- Presses a carbon brush on the commutator of a small DC motor with 0.7 to 1.2 N, from new until 4 mm is worn away.
- Datum: commutator axis, and the face of the plate that carries the brush. The brush slides along x at y = 0; it is 5 mm wide and 8 high. Its back is at x = 18 new and x = 14 worn.
- A post at x 15, y 12.3 is 3.8 mm across at its foot and 5.5 mm high. A 2 mm peg at x 11.25, y 17 is 2.5 mm high.
- The brush's metal guide has a slot 1.2 mm wide, 3.3 mm above the plate, open at its outer end.
- Inside a closed motor, air about 100 °C.
- 20,000 a year.

The force may fall only a little over 4 mm of wear, which calls for a soft spring wound far. I choose a torsion spring of 0.5 mm spring-steel wire, made on a wire former.

About 5.1 coils of 5 mm mean diameter give roughly 7.3 N mm per radian with the legs included. Wound up 100°, that is 12.7 N mm, or about 1 N at the brush, 12.9 mm away. Four millimetres of wear lets the arm turn back 18°, which leaves about 0.8 N. Wire stress is 32 × 12.7 / (π × 0.5³), about 1,040 MPa before the curvature factor, acceptable for spring wire this thin.

The coils tighten under load, so their 4.5 mm bore keeps clearance on the 3.8 mm post. A 0.6 mm pitch lifts the arm 3.06 mm, level with the guide's slot. The tail rests on the peg. The arm ends in an 80° hook, whose tip touches the brush close to its centreline.

The program draws the spring as fitted on a new brush, already wound up. The wire former must make it 100° slacker, or it will not press: 4.82 coils of 5.29 mm mean diameter with the same 3.06 mm rise, and the arm and hook turned back 100°, clockwise seen from above the plate.

CAD program (build123d, mm):

```python
"""Brush spring, drawn as fitted on a new brush, wound up 100 degrees from its free shape. A torsion spring that winds tighter under load: tail, coils, arm and hook. Its origin is under the coils' axis."""

import math
from build123d import *

SPRING_WIRE, SPRING_R, SPRING_PITCH, SPRING_WIND = 0.5, 2.5, 0.6, 1835
SPRING_TAIL, SPRING_ARM, SPRING_HOOK_R, SPRING_HOOK, SPRING_TIP = 5.7, 10.8, 1.5, 80, 1
SPRING_RISE = SPRING_PITCH * SPRING_WIND / 360


def polar(r, angle):
    return r * math.cos(math.radians(angle)), r * math.sin(math.radians(angle))


low, high, leave = SPRING_WIRE / 2, SPRING_WIRE / 2 + SPRING_RISE, 180 + SPRING_WIND
with BuildPart() as spring:
    with BuildLine():
        Line((-SPRING_R, SPRING_TAIL, low), (-SPRING_R, 0, low))
        add(Rot(0, 0, 180) * Edge.make_helix(SPRING_PITCH, SPRING_RISE, SPRING_R, center=(0, 0, low)))
        way = Vector(polar(1, leave + 90))
        arm = Line((*polar(SPRING_R, leave), high), Vector(*polar(SPRING_R, leave), high) + way * SPRING_ARM)
        hook = JernArc(arm @ 1, way, SPRING_HOOK_R, -SPRING_HOOK)
        Line(hook @ 1, hook @ 1 + (hook % 1) * SPRING_TIP)
    with BuildSketch(Plane((-SPRING_R, SPRING_TAIL, low), z_dir=(0, -1, 0))):
        Circle(SPRING_WIRE / 2)
    sweep(is_frenet=True)

result = spring.part
```
